- Lifts the lid and press plate of a hand tool and re-arms its blade as they rise from 0 to 45 degrees.
- Torque about the hinge: at least 100 N·mm at 39 degrees, where the blade latches; no more than 200 N·mm shut, so that the thumb isn't loaded much.
- Datum: hinge axis, y negative to the front, lid shut.
- It sits round a 7.8 mm sleeve on the hinge shaft, between x -4.9 and a lever at x 2.5.
- The fixed deck lies 5.5 mm below the axis. It is cut away from x -3 to 5.8.
- The press plate offers a lower edge at y -9.5, 4.1 mm above the axis; this edge rises with the plate.
- 40,000 openings, dry; 2,000 springs a year.

Torque about a shaft with 7.4 mm of length free calls for a torsion spring, coiled from 1.1 mm spring wire. Its 5.5 turns at 1.12 mm pitch take up 7.3 mm. Shut, its 9.4 mm mean diameter leaves 0.25 mm round the sleeve and the same over the deck.

The rate is 206,000 x 1.1⁴/(64 x 9.4 x 5.5) = 91 N·mm per radian. Wound by 108 degrees when shut, it gives about 171 N·mm, and 110 at 39 degrees; the legs' own bending takes a little off both. The wire's stress is 32 x 171/(π x 1.1³) = 1,310 MPa, which is high but usual for music wire. Life is to be tested.

Both legs point forwards. The lower one starts at x -4.3, where the deck is still whole, and is 9.6 mm long, so its end touches down. The upper one is 12 mm long and reaches 3 mm past the plate's edge, so it can't slip off.

The part in CadQuery (millimetres):

```python
"""Lid spring."""

from math import cos, radians, sin
import cadquery as cq


def turned(point, angle):
    a = radians(angle)
    return point[0] * cos(a) - point[1] * sin(a), point[0] * sin(a) + point[1] * cos(a)


DECK = 26.5
HINGE_Z = 32
COIL_WIRE, COIL_R, COIL_PITCH, COIL_X, COIL_TURNS, COIL_HEADINGS = 1.1, 4.7, 1.12, -4.3, 5, (1.5, 187)
COIL_LEGS = ((HINGE_Z - DECK - (COIL_R + COIL_WIRE / 2) * cos(radians(COIL_HEADINGS[0]))) / sin(radians(COIL_HEADINGS[0])), 12)
COIL_WOUND = 360 * COIL_TURNS + COIL_HEADINGS[1] - COIL_HEADINGS[0]

first, last = COIL_HEADINGS
coil_plane = cq.Plane((COIL_X, 0, 0), (0, *turned((0, -1), first)), (1, 0, 0))
coil = cq.Wire.makeHelix(COIL_PITCH, COIL_PITCH * COIL_WOUND / 360, COIL_R).moved(cq.Location(coil_plane))

spring = (
    cq.Workplane(cq.Plane(coil.positionAt(0), normal=coil.tangentAt(0)))
    .circle(COIL_WIRE / 2)
    .sweep(coil, isFrenet=True)
)
for end, heading, length in zip((0, 1), (first + 180, last), COIL_LEGS):
    tip = spring.faces("%PLANE").faces(cq.selectors.NearestToPointSelector(coil.positionAt(end).toTuple())).val()
    leg = cq.Solid.extrudeLinear(tip, cq.Vector(0, *turned((length, 0), heading)))
    spring = spring.union(cq.Workplane(obj=leg))

result = spring
```
